- Job: a recessed grip for drawing a loose steel door off a pedestal. Nothing may stand out far enough to snag cables.
- Door: 2 mm sheet with an opening 86.4 wide and 22.4 high, corners 3. Datum is the door's outer face.
- Behind the opening, 110 mm are free.
- Small magnets hold the door's upper edge. Allow a pull of 60 N, by the fingertips of one hand, from below.
- It goes in from outside, after the door has been painted, and must stay in when the door is handled.
- Indoor stages, 4 to 45 °C.
- Four to a robot, 240 a year.

A cup with an undercut, a lip and snap barbs would need a mould with slides. At 240 a year I sinter it from PA12 powder instead, which makes all of it in one piece, and dye it black.

The body is 86 × 22, with 0.2 mm of play all round, and 26 deep, with 2 mm walls. A lip 1.5 mm thick overlaps the opening by about 4 mm and is all that shows outside.

One 20 mm barb on each long side passes the opening and springs out behind the sheet, with 0.3 mm to spare. Each catches by 0.75 mm, and its sloped back leads it in.

The upper wall has a slot 78 wide and 17 deep. Fingertips reach up through it and pull on its front edge, which lies 5 mm behind the steel, so the pull reaches the door through the barbs, and nearly all of it through the upper one. At 60 N that barb presses on the steel with 60 / (20 × 0.75) = 4 MPa, and its root, 20 × 4.2, shears with 0.7 MPa; sintered PA12 breaks at about 45 MPa in tension. Its catching face is square to the pull, which therefore doesn't wedge it out.

The model, in build123d:

```python
"""Flush pull."""

from build123d import *

def corners(x, y, centre=(0, 0)):
    return [(centre[0] + i * x, centre[1] + j * y) for i, j in ((1, 1), (-1, 1), (-1, -1), (1, -1))]


SHEET = 2
PULL_W = 86
PULL_H = 22
PULL_DEPTH = 26
CUT = Mode.SUBTRACT


def outline(points):
    """A polygon; a third number rounds that corner."""
    with BuildSketch(mode=Mode.PRIVATE) as sketch:
        Polygon(*[p[:2] for p in points], align=None)
        for x, y, *radius in points:
            if radius:
                fillet(sketch.vertices().sort_by_distance((x, y, 0))[0], radius[0])
    return sketch.sketch


def rectangle(w, h, r=0, at=(0, 0)):
    return outline([(*p, r) if r else p for p in corners(w / 2, h / 2, at)])


def prism(sketch, z0, z1, plane=Plane.XY, mode=Mode.ADD, taper=0):
    face = sketch.face() if sketch.face().normal_at().Z * (z1 - z0) > 0 else -sketch.face()
    extrude(plane.offset(z0).location * face, amount=abs(z1 - z0), taper=taper, mode=mode)


with BuildPart() as pull:
    prism(rectangle(PULL_W + 8, PULL_H + 8, 4), -1.5, 0)
    prism(rectangle(PULL_W, PULL_H, 3), 0, PULL_DEPTH)
    for side in (1, -1):  # barbs that catch behind the door
        prism(outline([(side * PULL_H / 2, SHEET + 0.3), (side * (PULL_H / 2 + 0.95), SHEET + 0.3), (side * PULL_H / 2, SHEET + 4.5)]), -10, 10, Plane.YZ)
    prism(rectangle(PULL_W - 4, PULL_H - 4, 1.5), -1.5, PULL_DEPTH - 2, mode=CUT)
    prism(rectangle(PULL_W - 8, 6, at=(0, PULL_H / 2)), SHEET + 5, PULL_DEPTH - 2, mode=CUT)  # the fingers hook up behind the door

result = pull.part
```
